This cover closes one side of a pool robot above its track, and the robot is lifted through it: 125 N upward on a 13 mm handle pin. From the robot's centre on the floor (x across, y along travel, z up, mm), the pin lies along x at z 216 and slides to y ±43. Behind it a sprung plate at x 157 to 161 drops 8.5 when its button is pressed; the button is hollow from below, 38.4 wide, at z 235 to 244.5. The plate's 11.5 spring stands at x 151, y 0, z 181.7 to 201.5, its foot in a frame pocket that is open toward the cover. The frame offers 21.2 posts at y ±68, z 123, and 5.2 square studs at y ±22, z 187; a 21 hub passes at y 0, z 137.5. The top cover starts at x 61, with keepers 2 × 12 at x 57.6 to 59.6, y ±23, down to z 256, and hooks at y ±36, z 250. Across this seam, at y 0, lies the top cover's round 22.6 screw boss on one side of the robot, and the 22.8 neck of the cable's strain relief on the other. Sun and pool water; 80,000 a year.

The 125 N pull decides the shape round the pin. A slot 106 long and 13.4 high guides it, and the recess for the button, 39.2 wide, leaves only a strip 4 high and 7 deep above the slot. With the pin in mid-span, 125 × 39.2 / 4 = 1,225 N mm would put 66 MPa in that strip, too much for ASA. A 2.5 beam therefore crosses the recess behind the button, up to z 233, and brings it to about 21 MPa. The hollow button straddles it.

The part is injection moulded in ASA, which stands sunlight, with 2.5 walls. Holes of 21.5 hang it on the posts, and square holes take the studs. Four ribs stiffen the roof. Two run on as notched lugs for the keepers, and the hooks snap under the other two, so the top cover holds the roof against the handle's pull. The notches need small slides in the mould.

The part in CadQuery (millimetres):

```python
"""Body side."""

import math
import cadquery as cq

SIDES = (1, -1)
WALL = 2.5
PULLEY_Z = 137.5
GUIDE_Y = 68
GUIDE_Z = 123
GUIDE_SPOTS = [(s * GUIDE_Y, GUIDE_Z) for s in SIDES]
HANDLE_Z = 216
FRAME_IN, FRAME_OUT, SIDE_OUT = 161, 164, 167
STUDS = [(s * 22, 187) for s in SIDES]
FAN_Z, FOOT_R, CREST_X, VALLEY_X, CREASE_X = 60, 18, 58, 43, 137
BODY_ROWS = [(0, 205, 9, 54), (5, 205.6, 9, 54), (10, 207.3, 9, 55), (15, 210, 8.8, 57), (20, 213.8, 8.6, 60), (25, 217, 8.6, 61.4),
             (30, 216.3, 9.2, 59.3), (35, 213.1, 10.3, 56), (40, 210.5, 11.7, 52.2), (45, 209, 13.2, 49.3), (50, 208.4, 14.6, 46.3), (55, 208.3, 15.8, 43.4),
             (60, 208.5, 16.6, 41.5), (65, 209.1, 17, 40), (70, 210, 17, 40), (75, 211, 17, 40), (80, 212, 17, 40), (85, 213, 17, 40)]
LID_Y, TOP_SEAM_X = 45, 61
SEAM = [(165, 40, 0), (165, 75.2, 0), (135, 85.2, 5), (135, 97, 9), (140, 108, 4), (114, 147, 90), (93, 168, 24), (62, 171, 7), (59.5, 244, 11), (LID_Y, 245.5, 3), (LID_Y, 280, 0)]
HOOK_Y = 36
HOOK_Z = 250
LUG_Y, LUG_TIP, LUG_Z = 23, 52.5, (245, 261.8)  # two notched lugs of each body side reach under the top cover
KEEPER_X = (57.6, 59.6)
KEEPER_Z = 256
KEEPER_PLAY = 0.2
PIN_D = 13
BRACKET_FACE = 168
SLOT_HALF = 53
COMB_X, COMB_HALF, COMB_Z, COMB_TRAVEL = (157.2, 160.7), 53.6, (201.5, 239.7), 8.5
BUTTON_HALF = 19.2
BUTTON_Z = (235, 244.5)
BEAM_FACE, BEAM_TOP = FRAME_IN + WALL, 233  # behind the button a beam carries the pin's pull across the button's recess
TRAY_FLOOR = 192.3
SPRING_X = 151
SPRING_SEAT = 181.7
SPRING_D = 11.5


def spot(axis, u, v, at):
    return cq.Vector(*{"x": (at, u, v), "y": (u, at, v)}[axis])


def rect(u0, u1, v0, v1, r=0):
    (u0, u1), (v0, v1) = sorted((u0, u1)), sorted((v0, v1))
    return [(u0, v0, r), (u1, v0, r), (u1, v1, r), (u0, v1, r)]


def centred(half_u, half_v, r=0, u=0, v=0):
    return rect(u - half_u, u + half_u, v - half_v, v + half_v, r)


def symmetric(half):
    """A whole outline from its right half, listed upward."""
    return [*half, *[(-u, v, r) for u, v, r in half[::-1] if u]]


def around(corners):
    """Each corner with the directions in and out of it."""
    points = [cq.Vector(u, v, 0) for u, v, _ in corners]
    return [(p, (p - points[k - 1]).normalized(), (points[(k + 1) % len(points)] - p).normalized(), corners[k][2]) for k, p in enumerate(points)]


def grown(corners, by):
    """An anticlockwise outline, offset outward."""
    moved = []
    for p, a, b, r in around(corners):
        q = p + cq.Vector(a.y + b.y, -a.x - b.x, 0) * (by / (1 + a.dot(b)))
        moved.append((q.x, q.y, r and max(r + by * math.copysign(1, a.cross(b).z), 0.3)))
    return moved


def outline(axis, corners, at):
    edges, arcs = [], []
    for p, a, b, r in around(corners):
        half = math.acos(max(min(a.dot(b), 1), -1)) / 2
        ends = (p - a * (r * math.tan(half)), p + (b - a).normalized() * (r * (1 / math.cos(half) - 1)), p + b * (r * math.tan(half))) if r else (p, p)
        arcs.append([spot(axis, q.x, q.y, at) for q in ends])
    for before, arc in zip([arcs[-1], *arcs], arcs):
        edges.append(cq.Edge.makeLine(before[-1], arc[0]))
        if len(arc) == 3:
            edges.append(cq.Edge.makeThreePointArc(*arc))
    return cq.Wire.assembleEdges(edges)


def pad(axis, corners, start, end, draft=1):
    """An extrusion that narrows toward its end by the draft angle."""
    base = outline(axis, corners, start)
    if not draft:
        return cq.Workplane(obj=cq.Solid.extrudeLinear(base, [], spot(axis, 0, 0, end - start)))
    tip = outline(axis, grown(corners, -abs(end - start) * math.tan(math.radians(draft))), end)
    return cq.Workplane(obj=cq.Solid.makeLoft([base, tip], True))


def skin_section(row, inset):
    angle, crest, fall, shoulder = row
    at = lambda x, r: cq.Vector(x, r * math.sin(math.radians(angle)), FAN_Z + r * math.cos(math.radians(angle)))
    way = lambda x, r: (at(x, r) - at(0, 0)).normalized()
    top, cheek = crest - inset, SIDE_OUT - inset
    low = top + 0.045 * fall
    edges = [cq.Edge.makeThreePointArc(at(-VALLEY_X, low), at(0, low + 0.055 * fall), at(VALLEY_X, low))]
    for s in SIDES:
        floor, rim, crease = at(s * VALLEY_X, low), at(s * CREST_X, top), at(s * (CREASE_X - 0.4 * inset), top - fall)
        side, foot = at(s * cheek, crest - fall - shoulder), at(s * cheek, FOOT_R - inset)
        edges += [cq.Edge.makeSpline([floor, rim], [way(s, -0.0025 * fall), way(s, -0.0035 * fall)]),
                  cq.Edge.makeThreePointArc(rim, at(s * (CREST_X + CREASE_X) / 2, top - 0.32 * fall), crease),
                  cq.Edge.makeSpline([crease, side], [way(s, -0.35 - 0.03 * fall), way(0, -1)]),
                  cq.Edge.makeLine(side, foot)]
    edges.append(cq.Edge.makeLine(at(cheek, FOOT_R - inset), at(-cheek, FOOT_R - inset)))
    return cq.Wire.assembleEdges(edges)


def grey_skin(inset):
    rows = [(-row[0], *row[1:]) for row in BODY_ROWS[:0:-1]] + BODY_ROWS
    return cq.Workplane(obj=cq.Solid.makeLoft([skin_section(row, inset) for row in rows]))


def pin_slot(by):
    r = PIN_D / 2 + 0.2
    return pad("x", grown(centred(SLOT_HALF, r, r - 0.1, 0, HANDLE_Z - 0.2), by), FRAME_IN, BRACKET_FACE + 1, -0.55)


def comb_room():
    """Where the comb slides, and the way by which its button goes in."""
    comb = pad("x", centred(COMB_HALF + 0.4, 20, 5, 0, COMB_Z[1] - 19.4), FRAME_IN, 130, -0.55)
    return comb.union(pad("x", rect(-BUTTON_HALF - 0.4, BUTTON_HALF + 0.4, COMB_Z[1] - 2, BUTTON_Z[1] + 0.8, 1), COMB_X[0] - 0.5, 130, -0.55))


def roof_rib(y, low, end):
    return pad("x", rect(y - 1.8, y + 1.8, low, 275), 150, end, 0.55)


def lug_notch(y, half, top):
    """The seat of a keeper, with a lead-in on the flank that takes the pull."""
    flank, floor, mouth = KEEPER_X[0] - KEEPER_PLAY, KEEPER_Z - KEEPER_PLAY, LUG_Z[1]
    corners = [(flank, floor, 1), (KEEPER_X[1] + KEEPER_PLAY, floor, 1), (TOP_SEAM_X, mouth, 0), (TOP_SEAM_X, top, 0), (flank - 1.5, top, 0), (flank - 1.5, mouth, 0), (flank - 0.1, mouth - 1.8, 0)]
    return pad("y", corners, y - half, y + half, 0)


face, half, top, sill = BRACKET_FACE, SLOT_HALF + 3.6, COMB_Z[1] + 3.5, BUTTON_Z[0] - COMB_TRAVEL
housing = symmetric([(half - 1.6, TRAY_FLOOR - 2, 3), (half, HANDLE_Z + 5, 8), (half, top, 8)])
upper = grown(symmetric(SEAM), -0.3)[4:len(SEAM)]

side = (
    grey_skin(0)
    .intersect(pad("x", symmetric([(127, 83, 2), (130.5, 99, 4), *upper]), TOP_SEAM_X, SIDE_OUT + 2, 0.55))
    .union(
        pad("x", housing, 140, face, 1)
        .cut(pad("y", [(face - 1.5, TRAY_FLOOR - 4, 0), (face + 1, TRAY_FLOOR - 4, 0), (face + 0.2, HANDLE_Z - 7, 0)], -60, 60, 0))
    )
    .union(pad("x", rect(-BUTTON_HALF - 3.2, BUTTON_HALF + 3.2, top - 2, BUTTON_Z[1] + 3.4, 2), 140, face - 0.1))  # rim round the button
)

room = (
    grey_skin(WALL)
    .cut(pad("x", symmetric([(half - 1.2, HANDLE_Z - 9.4, 9), (half - 1.2, top, 0)]), face, FRAME_IN, 0.55))
    .union(comb_room())
)
for s in SIDES:  # ribs under the roof
    room = room.cut(roof_rib(s * HOOK_Y, HOOK_Z, TOP_SEAM_X - 1)).cut(roof_rib(s * LUG_Y, LUG_Z[0], LUG_TIP))
room = room.cut(pad("x", rect(-0.9, 0.9, SPRING_SEAT + 0.6, TRAY_FLOOR - 1), SIDE_OUT, SPRING_X + SPRING_D / 2 + 0.3, 0.55))  # shuts the spring in
side = side.cut(room)

for s in SIDES:  # the inner ribs run on as lugs, by which the top cover holds the roof against the handle's pull
    lug = roof_rib(s * LUG_Y, LUG_Z[0], LUG_TIP).intersect(pad("x", rect(-LID_Y, LID_Y, LUG_Z[0] - 1, LUG_Z[1]), TOP_SEAM_X, LUG_TIP, 0.55))
    side = side.union(lug).cut(lug_notch(s * LUG_Y, 2, LUG_Z[1] + 1))

side = (
    side.cut(pin_slot(0))
    .cut(pad("x", rect(-BUTTON_HALF - 0.4, BUTTON_HALF + 0.4, sill, 260), COMB_X[0] - 0.5, face + 1, -0.55))
    .union(pad("x", rect(-BUTTON_HALF - 1, BUTTON_HALF + 1, sill - 1, BEAM_TOP), FRAME_IN, BEAM_FACE, 0))
)

field = pad("x", rect(2.9 - half, half - 2.9, HANDLE_Z, top - 3.4, 5.5), face + 1, FRAME_IN + WALL, 1).cut(pin_slot(3.8))
for s in SIDES:  # ribbed ends
    for k in range(5):
        groove = pad("x", rect(s * (BUTTON_HALF + 3 + 6.7 * k), s * (BUTTON_HALF + 7.9 + 6.7 * k), HANDLE_Z, top), face + 1, FRAME_IN, 1)
        side = side.cut(field.intersect(groove))

outer = cq.Workplane("YZ", origin=(FRAME_OUT, 0, 0))
depth = SIDE_OUT + 1 - FRAME_OUT
side = (
    side.cut(cq.Workplane("XY", origin=(TOP_SEAM_X, 0, 255)).circle(23 / 2).extrude(15))
    .cut(outer.pushPoints(GUIDE_SPOTS).circle(21.5 / 2).extrude(depth))
    .cut(outer.center(0, PULLEY_Z).circle(25 / 2).extrude(depth))
)
for y, z in STUDS:
    side = side.cut(pad("x", centred(2.8, 2.8, 0.5, y, z), FRAME_OUT, SIDE_OUT + 1, 0))

result = side
```
